The base and shoulder joints of a tea-serving robot arm each show a narrow seam between a fixed link and a turning housing. Design the seal that keeps splashed tea and dust out of it, to IP54.

Measure from the housing's front face, positive into the housing. The housing is 120 mm outside and has a 111 mm bore with a 0.5 mm chamfer. The link's spigot, 106 mm across, stands in that bore. The link's shoulder, 118 mm across at one joint and 120 mm at the other, lies at −1.5 mm. The seam's width may vary by 0.3 mm either way. Countersunk screw heads in the spigot begin at +2.3 mm and must stay free.

The housing turns at up to 150°/s, a full turn each way. The seal has to go on before the housing slides over, and must not show outside the barrel. We need 2,000 a year.

A lip that pressed on the housing's face would change its load with every tenth of seam width. I let the lip run radially in the 111 mm bore instead, from 1.3 mm inside, past the chamfer.

The part is moulded in NBR, which stands grease and tea. Its bore is 105.6 mm, so it stretches onto the 106 mm spigot. A flat foot, 0.85 mm thick and 118 mm across, is bonded to the shoulder. It keeps 0.65 mm from the housing, twice the seam's variation, and stays about 1 mm inside the barrel's outside.

The lip is also 0.85 mm thick and stands 2 mm free of its sleeve, so it bends easily. As moulded it is 0.15 mm larger than the bore in radius; stretching adds nearly 0.2 mm. Its edge is bevelled at the rear. It ends at 2.15 mm, just short of the screw heads. At 150°/s the greased lip slides at only 0.15 m/s.

The part in CadQuery (millimetres):

```python
"""Wiper 25."""

import cadquery as cq

JOINT_GAP = 1.5
EDGE = 0.5
WIPER_LIP, WIPER_T, WIPER_STRETCH, WIPER_PRESS = 1.3, 0.85, 0.4, 0.15  # the lip runs so far inside the housing's bore

# outside
barrel_r = 60
# housing and spigot
spigot_d = 106
# gear
gear_d = 110

bore_d = gear_d + 1


def wiper_sides():
    """Radius and z along the wiper's front and rear, from its bore to the edge of its lip."""
    bore = (spigot_d - WIPER_STRETCH) / 2
    hub = bore + WIPER_T
    foot = barrel_r - 1
    edge = bore_d / 2 + WIPER_PRESS
    return ([(bore, -JOINT_GAP), (foot, -JOINT_GAP), (foot, WIPER_T - JOINT_GAP), (hub, WIPER_T - JOINT_GAP), (hub, WIPER_LIP), (edge, WIPER_LIP)],
            [(bore, WIPER_LIP + WIPER_T), (edge - EDGE, WIPER_LIP + WIPER_T)])


def make_wiper():
    """Closes a joint's seam, whatever its width: the lip runs greased in the housing's bore. As moulded; it is stretched onto the link's spigot, and its foot is bonded to the shoulder."""
    front, rear = wiper_sides()
    return cq.Workplane("XZ").polyline(front + rear[::-1]).close().revolve(360, (0, 0, 0), (0, 1, 0))


result = make_wiper()
```
